A gearmotor hangs beside an index table and turns its cam shaft. This part carries the gearmotor and encloses the Ø14 shaft between the two. Distances count from the table's mounting face and the shaft's axis.

- Table side: a Ø56 register, 2 mm high, and four M5 studs at ±36.5 mm across and ±33 mm up and down. When the dial's preload is set, the register moves up or down by 0.42 mm with the shaft; the studs stay.
- Gearmotor side: its face lies at 43 mm, with a Ø36 spigot 4 mm long and four M5 threads on Ø46 at 45°, 135°, 225° and 315°.
- Both ends must share the shaft's axis.
- Oil that gets past either shaft seal must show outside.
- Load: up to 25 N m of drive torque, plus a 7 kg gearmotor with its centre 120 mm behind the shaft.
- Spanners reach the studs only from outside.
- 200 a year, for dry halls.

Alignment decides the shape. It is a Ø65 tube with a 56 mm bore, closed at the gearmotor's end by a 6 mm wall with a 36 mm hole. Both registers open to the same side, so they are bored in one chucking and share an axis.

The gearmotor's screws go in through the open end. Their 8.5 mm heads on Ø46 reach 54.5 mm across and just fit the bore.

At the table's end, a flange of 84 × 78 × 10 mm is milled square round the studs, which stand far enough outside the tube for a spanner. Its holes are 6.2 mm, 0.6 mm clear of each stud, so the unit can follow the 0.42 mm lift. Friction then holds the torque: 25 + 69 × 0.12 = 33 N m, or 33,000 / (4 × 49.2) = 168 N at each stud.

A 4 mm hole under the tube lets leaked oil out where it is seen. The part is C45, blackened.

The model, in OpenSCAD:

```openscad
// Adapter. Z runs along the shaft from the table's mounting face to the gearmotor; Y points up in use.

$fn = 96;

EDGE = 0.5;
COVER_H = 78;
COVER_CORNER = 2;
DRIVE_COVER_W = 84;
STUDS = [for (u = [-36.5, 36.5], v = [-33, 33]) [u, v]];
STUD_HOLE = 6.2;  // the adapter rises and sinks with the cam shaft, and the studs stay
ADAPTER_D = 65;
ADAPTER_L = 43;
ADAPTER_T = 10;
ADAPTER_BORE = 56;
ADAPTER_WALL = 6;
WEEP_D = 4;  // under the tube: what a seal lets by runs out and is seen
WEEP_AT = 22;
GEAR_SPIGOT = 36;  // the gearcase's mounting face
GEAR_SCREW_R = 23;
CLEAR_5 = 5.5;
EPS = 0.001;

module cover_outline(width) {
    hull() {
        square([width, COVER_H - 2 * COVER_CORNER], center = true);
        square([width - 2 * COVER_CORNER, COVER_H], center = true);
    }
}

module plate() {
    hull() {
        linear_extrude(EPS)
            offset(delta = -EDGE) cover_outline(DRIVE_COVER_W);
        translate([0, 0, EDGE])
            linear_extrude(ADAPTER_T - EDGE) cover_outline(DRIVE_COVER_W);
    }
}

module tube() {
    r = ADAPTER_D / 2;
    rotate_extrude()
        polygon([
            [0, 0], [r, 0], [r, ADAPTER_L - EDGE],
            [r - EDGE, ADAPTER_L], [0, ADAPTER_L]
        ]);
}

// bore from the table's end, spigot hole through the end wall, both with chamfered mouths
module bore() {
    r = ADAPTER_BORE / 2;
    spigot = GEAR_SPIGOT / 2;
    shoulder = ADAPTER_L - ADAPTER_WALL;
    rotate_extrude()
        polygon([
            [0, -EPS], [r + EDGE + EPS, -EPS], [r, EDGE],
            [r, shoulder], [spigot, shoulder],
            [spigot, ADAPTER_L - EDGE],
            [spigot + EDGE + EPS, ADAPTER_L + EPS], [0, ADAPTER_L + EPS]
        ]);
}

difference() {
    union() {
        plate();
        tube();
    }
    bore();
    for (p = STUDS)
        translate([p[0], p[1], -1])
            cylinder(d = STUD_HOLE, h = ADAPTER_T + 2);
    for (a = [45:90:315])
        rotate(a)
            translate([GEAR_SCREW_R, 0, ADAPTER_L - ADAPTER_WALL - 1])
                cylinder(d = CLEAR_5, h = ADAPTER_WALL + 2);
    translate([0, 0, WEEP_AT])
        rotate([90, 0, 0])
            cylinder(d = WEEP_D, h = ADAPTER_D);
}
```
